In a 400 V alternator, each phase and the star point must be led from the stator winding, out through the barrel, to a terminal on top. One conductor is needed for each of the four.

- Datums: the shaft's axis, and the rear face of the winding head, which spans radii of 117 to 148 mm. The winding's ends are brazed on behind that face.
- The terminal's M8 stud stands 19 mm forward of the face. A copper post 15.9 mm square is brazed round it, with its foot 190.5 mm above the axis.
- The terminals stand 18 and 54 mm to either side of the middle.
- The barrel's wall lies between radii of 171 and 175.8 mm. Its window is 47° wide and runs from 36 mm before the face to 12 mm behind it.
- Current: 95 A. Bare live parts need 5.5 mm of clearance.
- Cooling air and engine vibration reach it.
- 1,600 a year.

Copper strip suits a short path with one corner. Each riser is laser-cut from 2.66 mm ETP copper, folded once and tumbled to take off the burrs. It stays bare where it passes the earthed barrel, with more than the 5.5 mm asked.

The long leg runs flat along the back of the winding head, 0.25 mm behind it, and starts 117 mm above the axis, which is the head's inner radius. On the two inner risers, the joint with a winding end can therefore be placed anywhere along 30 mm of the head. On the outer two, 54 mm to the side, the head's outer edge lies only 138 mm above the axis, which leaves 21 mm. The short leg turns forward under the terminal, with an 8.2 mm hole for the stud.

That gap is for insulation. If the bare leg touched the winding head, only the wires' enamel would part it from coils of other phases, at up to 400 V, and vibration can chafe that through. Once the joint is brazed and cold, and before the winding is impregnated, a strip of aramid paper 0.25 mm thick and 30 mm wide is slipped between leg and head, wherever they overlap. It stands out 7 mm from the leg's sides and lower end, and as far above the head's outer edge, so that the way round the paper from bare copper to the coils is longer than 5.5 mm.

A width of 16 mm gives the square post a full seat. It also keeps the outer risers more than 6 mm from the sides of the barrel's window, and leaves 20 mm between neighbours.

The section is 16 x 2.66 = 42.6 mm², so 95 A gives 2.2 A/mm². The inside bend radius equals the thickness, which soft copper takes without cracking.

The model, in FreeCAD:

```python
"""Terminal riser. Brazed to a phase's end, or to the star point, behind the winding head; rises through the barrel to its stud.

y is the height above the shaft's axis; z runs to the rear, and the winding head's rear face is at z = 450.
"""

import math

import FreeCAD as App
import Part
from FreeCAD import Vector

TANK_T = 2.66
PAPER_T = 0.25  # aramid paper between the long leg and the winding head
CORE_Z = (165, 405)
WINDING_HEAD = 45
STATOR_HEAD_R = (117, 148)
HOOD_TOP = 258
HOOD_WALL = 3
LID_PILLAR = 55
TERMINAL_Z = 431
TERMINAL_BOARD = (256, 82, 9.5)
RISER_W = 16
TERMINAL_TOP = HOOD_TOP - HOOD_WALL - LID_PILLAR
BRIDGE_TOP = TERMINAL_TOP - TERMINAL_BOARD[2]

back = CORE_Z[1] + WINDING_HEAD + PAPER_T + TANK_T

# Bends have an inside radius of one thickness
inside = TANK_T
outside = inside + TANK_T
bend_y = BRIDGE_TOP - outside
bend_z = back - outside


def point(y, z):
    return Vector(-RISER_W / 2, y, z)


def on_bend(r, angle):
    a = math.radians(angle)
    return point(bend_y + r * math.cos(a), bend_z + r * math.sin(a))


start = STATOR_HEAD_R[0]
end = TERMINAL_Z - 10
section = Part.Wire([
    Part.LineSegment(point(start, back), point(bend_y, back)).toShape(),
    Part.Arc(point(bend_y, back), on_bend(outside, 45), point(BRIDGE_TOP, bend_z)).toShape(),
    Part.LineSegment(point(BRIDGE_TOP, bend_z), point(BRIDGE_TOP, end)).toShape(),
    Part.LineSegment(point(BRIDGE_TOP, end), point(BRIDGE_TOP - TANK_T, end)).toShape(),
    Part.LineSegment(point(BRIDGE_TOP - TANK_T, end), point(BRIDGE_TOP - TANK_T, bend_z)).toShape(),
    Part.Arc(point(BRIDGE_TOP - TANK_T, bend_z), on_bend(inside, 45), point(bend_y, back - TANK_T)).toShape(),
    Part.LineSegment(point(bend_y, back - TANK_T), point(start, back - TANK_T)).toShape(),
    Part.LineSegment(point(start, back - TANK_T), point(start, back)).toShape(),
])
riser = Part.Face(section).extrude(Vector(RISER_W, 0, 0))

hole = Part.makeCylinder(8.2 / 2, TANK_T + 2, Vector(0, BRIDGE_TOP - TANK_T - 1, TERMINAL_Z), Vector(0, 1, 0))

result = riser.cut(hole)
Part.show(result)
```
